- The part passes an actuator's push and pull to a conductive flexure linkage, and insulates one from the other.
- Datum: front face of the actuator's yoke; x runs forward.
- Yoke: 0.16 mm thick, with an upright slot of 1.15 × 0.28 mm. A live cap at 1,925 V stands 0.15 mm behind it.
- Linkage: a flat carbon link, 1.8 mm high and 0.21 mm thick, from x 0.81 to 1.36. The bar lies against its side. The pull acts in the link's middle plane.
- Keep at least 0.7 mm of bare insulation between yoke and link.
- Force: up to 0.6 N either way. Travel: 0.58 mm at 330 Hz.
- The assembly runs through an opening 1.2 mm wide and 2.2 mm high.
- 40 a year.

Insulation and stiffness are both asked of one small strip, so it is glass-epoxy, cut by laser. The body is 1.36 × 1.4 mm. It covers the link's full 0.55 mm length for glue and leaves 0.81 mm bare.

The pull is offset, because the bar lies beside the link: (0.21 + 0.2) / 2 = 0.205 mm. That bends it with 0.6 × 0.205 = 0.12 N mm. At the 1.0 mm wide tab, a thickness of 0.2 mm gives 18 MPa of bending and 3 MPa of direct stress. Half the thickness would be eight times softer in bending.

The tab is 0.16 mm long and ends flush with the yoke's back, so it adds nothing toward the live cap. Its shoulders stop on the yoke's front face, and 0.08 mm chamfers lead it in.

The model, in build123d:

```python
"""Main bar, drawn flat: x runs forward from the linkage's pivot at mid-stroke, so the yoke's front face lies at x = -2.16; y is up, z the thickness."""

from collections import namedtuple
from math import asin, cos, degrees, radians
from build123d import *

SHEET = 0.16  # airframe
THIN = 0.1  # the actuator's end caps
BARRIER = 0.2  # insulator and main bar
PLY = 0.08  # 70 um of carbon with its sheet adhesive
MAIN_PIVOT_FILM, MAIN_COUPLER_FILM = 0.075, 0.05  # the pivot takes the wing's pitch moment as well as the coupler's force
TAB, LEAD_IN = 1.0, 0.08
SEAT_X = -7.35  # face of the back plate
ACTUATOR_LENGTH = 5.0  # over the contacts
PASTE = 0.1
ROLL_LENGTH = ACTUATOR_LENGTH - 2 * PASTE
BOND = 0.15
INNER_CAP_X = SEAT_X + BARRIER
ROLL_X = INNER_CAP_X + THIN + PASTE
OUTER_CAP_X = ROLL_X + ROLL_LENGTH + PASTE
YOKE_X = OUTER_CAP_X + THIN + BOND
BAR_WIDTH = 1.4  # one width for main and guide bars
REST = 9
COUPLER = 0.2  # the stiff length between a coupler's two flexures
Linkage = namedtuple("Linkage", "name x core width tail bar pivot_film coupler_film pivot gap heel")
MAIN = Linkage("Main", x=0.65, core=0.6, width=1.8, tail=0.55, bar=BARRIER, pivot_film=MAIN_PIVOT_FILM, coupler_film=MAIN_COUPLER_FILM, pivot=1.0, gap=0.75, heel=0.35)


def leaf(film):
    """Thickness of a film with its two plies."""
    return film + 2 * PLY


def lever(link):
    return link.core + (leaf(link.pivot_film) + leaf(link.coupler_film)) / 2


def reach(link):
    """From one of the coupler's flexures to the other."""
    return COUPLER + (link.gap + link.heel) / 2


def ahead(link):
    """The middle of the coupler's flexure at the rocker lies this far beyond the pivot."""
    return (link.pivot - link.gap) / 2


def heel_middle(link):
    return ahead(link) - reach(link)


def crank(link, tilt):
    """Where the coupler's flexure at the rocker lies when the rocker stands at tilt."""
    return Vector(ahead(link), lever(link)).rotate(Axis.Z, tilt)


def coupler_angle(link, tilt):
    """How far the coupler leans when the rocker stands at tilt."""
    return degrees(asin((crank(link, tilt).Y - lever(link)) / reach(link)))


def slide(link, tilt):
    """How far the input link has come outward from mid-stroke when the rocker stands at tilt."""
    return reach(link) * (1 - cos(radians(coupler_angle(link, tilt)))) + crank(link, tilt).X - ahead(link)


REST_SLIDE = slide(MAIN, REST)


def cut_from(outline, thickness):
    with BuildPart() as piece:
        extrude(outline, amount=thickness, dir=(0, 0, 1))
    return piece.part


def band(start, end, width):
    with BuildSketch() as outline:
        with Locations((start, 0)):
            Rectangle(end - start, width, align=(Align.MIN, Align.CENTER))
    return outline.sketch


def tongue(length, width=TAB):
    """A tab at each end, along y, with a lead-in at every corner."""
    with BuildSketch() as outline:
        Rectangle(width, length)
        chamfer(outline.vertices(), LEAD_IN)
    return outline.sketch


def tabbed(start, end, width):
    """A band with a tab behind it, which passes through one sheet until the shoulders stop."""
    with BuildSketch() as outline:
        add(band(start, end, width))
        with Locations((start, 0)):
            add(tongue(2 * SHEET), rotation=90)
    return outline.sketch


link = MAIN

result = cut_from(tabbed(YOKE_X + SHEET - REST_SLIDE - link.x, heel_middle(link) - link.heel / 2, BAR_WIDTH), link.bar)
```
